The contacts of a 24 kV vacuum interrupter part inside this insulating tube, which has to hold the vacuum for life and stand 95 kV impulse between its ends. From its lower end face, Kovar caps of 94 mm diameter close it at 0 and 170 mm, and a steel arc shield, lowered in from above before the furnace, has to be carried, insulated from both caps, by its 45 degree collar, which widens from 71 mm across at 88.8 mm to 81 mm at 93.8 mm; above the collar the shield stays 81 mm across. Silicone and epoxy are cast round the tube and leave it 95 mm outside at most, air pressure loads the caps with 0.1 x π x 47² = 0.7 kN, all joints must survive vacuum brazing, and 1,800 are needed a year.

Alumina insulates, is gas-tight and stands the brazing furnace, and Kovar shrinks much as it does on cooling. The tube is pressed isostatically and fired.

It is 94 mm outside, to match the caps, and 82 mm inside, which leaves 0.5 mm round the shield. The 6 mm wall gives the caps a broad ring to seal on; air pressure puts only 700 / 1,659 = 0.4 MPa on it.

A ledge inside narrows the bore to 72 mm. Its upper face is a 45 degree cone that matches the shield's collar, so the shield centres itself and rests there by its own weight in the furnace. It lies near mid-length, well away from both caps. With the ledge, one tube needs two vacuum seams; a shield held between two half tubes would need four. The underside slopes as well and has rounded corners.

Only the two ends and the cone are ground and metallised, because braze doesn't wet bare alumina.

The part in build123d (millimetres):

```python
"""Envelope."""

from math import radians, sin, tan
from build123d import *

ENVELOPE_D, ENVELOPE_BORE, ENVELOPE_Z, LEDGE_Z = 94, 82, (650, 820), 744
ENVELOPE_L = ENVELOPE_Z[1] - ENVELOPE_Z[0]
SHIELD_T = 1
ARC_SHIELD_LINE = [(30, -32), (35, -32), (35, -5), (40, 0), (40, 46)]


def outline(*corners):
    """A face through corners (x, y) or (x, y, radius)."""
    corners = [(*c, 0)[:3] for c in corners]
    points = [Vector(x, y) for x, y, _ in corners]
    ends, edges = [], []
    for k, (p, (_, _, radius)) in enumerate(zip(points, corners)):
        back, on = (points[k - 1] - p).normalized(), (points[(k + 1) % len(points)] - p).normalized()
        half = radians(back.get_angle(on)) / 2
        reach = radius / tan(half)
        ends.append((p + back * reach, p + (back + on).normalized() * (radius / sin(half) - radius) if radius else None, p + on * reach))
    for (start, middle, end), (following, _, _) in zip(ends, ends[1:] + ends[:1]):
        if middle is not None:
            edges.append(Edge.make_three_point_arc(start, middle, end))
        if (following - end).length > 1e-5:
            edges.append(Edge.make_line(end, following))
    face = Face(Wire(edges))
    return face if face.normal_at().Z > 0 else -face


def profile(*corners):
    """The half section (r, z) of a round piece."""
    return Plane.XZ * outline(*corners)


def sides(middle, t, r):
    """The left and right faces of sheet t that follows a middle line, bent to the inside radius r."""
    points = [Vector(*p) for p in middle]
    ways = [(b - a).normalized() for a, b in zip(points, points[1:])]
    left, right = [], []
    for p, a, b in zip(points, ways[:1] + ways, ways + ways[-1:]):
        across, turn = Vector(-a.Y - b.Y, a.X + b.X) * (t / 2 / (1 + a.dot(b))), a.cross(b).Z
        radii = (0, 0) if abs(turn) < 1e-9 else (r, r + t) if turn > 0 else (r + t, r)
        left.append(((p + across).X, (p + across).Y, radii[0]))
        right.append(((p - across).X, (p - across).Y, radii[1]))
    return left, right


def shield_seat():
    """The cone (r, z) of the envelope's ledge, to which the arc shield is brazed."""
    (r, z, _), ledge = sides(ARC_SHIELD_LINE, SHIELD_T, 0)[1][2], LEDGE_Z - ENVELOPE_Z[0]
    return [(radius, ledge + z + radius - r) for radius in (r + 0.5, ENVELOPE_BORE / 2)]


stock = 0

out, bore, top = ENVELOPE_D / 2, ENVELOPE_BORE / 2, ENVELOPE_L + stock
(tip, low), (_, high) = shield_seat()
with BuildPart() as tube:
    revolve(profile((bore, -stock), (out, -stock), (out, top), (bore, top), (bore, high + stock), (tip, low + stock), (tip, low - 4, 1.5), (bore, low - 9, 2)))

result = tube.part
```
